- Carries the torque from an axle's cross shaft to a wheel that steers, at the steering pivot of a toy crawler.
- Datum: the joint's centre, on the pivot; plus is toward the wheel.
- Cross shaft: 4 mm hexagon, ends at -11.5.
- Plain bush: 7.26 mm bore, from -17.4 to -7.2. The cup must not slip through it.
- Wheel stub: 6.6 mm ball at the datum, with two 2 mm pins that reach 5.4 mm from the centre. Its neck is 3.8 mm thick and ends in a flange of 9.4 mm at +5.6.
- The stub swings 25° each way while turning.
- Torque: 0.4 N m at most, all of it through one cup if the other wheel hangs free.
- Greased; some water and grit.
- 200,000 a year.

The joint has to turn and swing together, so the stub's ball sits in a round socket and its pins slide in a slot across it. At 0.4 N m each pin presses with about 40 N. It is round and has 0.4 mm of play to each wall of the slot, so it stands some 4.5° askew and bears only near its tip, 5 mm from the axis. Moist PA6 gives way there at about 70 MPa, until some 0.6 mm² carry the pin in a dent about 0.08 mm deep. That adds a little play, but the wall behind it is bent to only about 20 MPa and holds. Wear by the swinging pins in grit is not in this sum, and has to be tried on a running axle. PA6 also takes shocks and runs well in a bush.

The cup is 11.6 mm across. Its rim ends at +2.8, where it clears the stub's neck and flange at 25°, and its mouth is flared for the neck. The slot is 2.9 mm wide at the mouth.

Inboard, a 7 mm journal runs in the bush, and the cup's shoulder at -7 stops it from slipping through. A hexagon socket, 7.1 mm deep and 0.06 mm under size, is pressed on the shaft. The torque strains the wall round it to about 7 MPa. A core continues the socket toward the cup, so no thick lump is left to sink.

The part in CadQuery (millimetres):

```python
"""Drive cup. Takes the stub's ball, and its pins in two slots"""

import math
import cadquery as cq

KINGPIN = 61
DRAFT = 1.0
CORE_DRAFT = 0.6
SHAFT_AF = 4
SHAFT_L = 99
JOURNAL = 7

cup = (
    cq.Workplane("XZ")
    .polyline([
        (0, -18.5), (JOURNAL / 2 - 0.2, -18.5), (JOURNAL / 2, -14.8), (JOURNAL / 2, -7), (5.8, -7),
        (5.65, 2.8), (3.9, 2.8), (3.45, 1.8), (3.4, -4.2), (0, -4.2),
    ])
    .close()
    .revolve(360, (0, 0), (0, 1))
)

slots = cq.Workplane("XY", origin=(0, 0, 3)).rect(14, 2.9).extrude(-6.9, taper=CORE_DRAFT)
socket = (
    cq.Workplane("XY", origin=(0, 0, -18.5))
    .polygon(6, 2 * (SHAFT_AF - 0.06) / math.sqrt(3))
    .extrude(SHAFT_L / 2 - KINGPIN + 0.1 + 18.5)
)
bore = cq.Workplane("XY", origin=(0, 0, -12)).circle(3.4 / 2).extrude(12 - 6.6, taper=DRAFT)

result = cup.cut(slots).cut(socket).cut(bore)
```
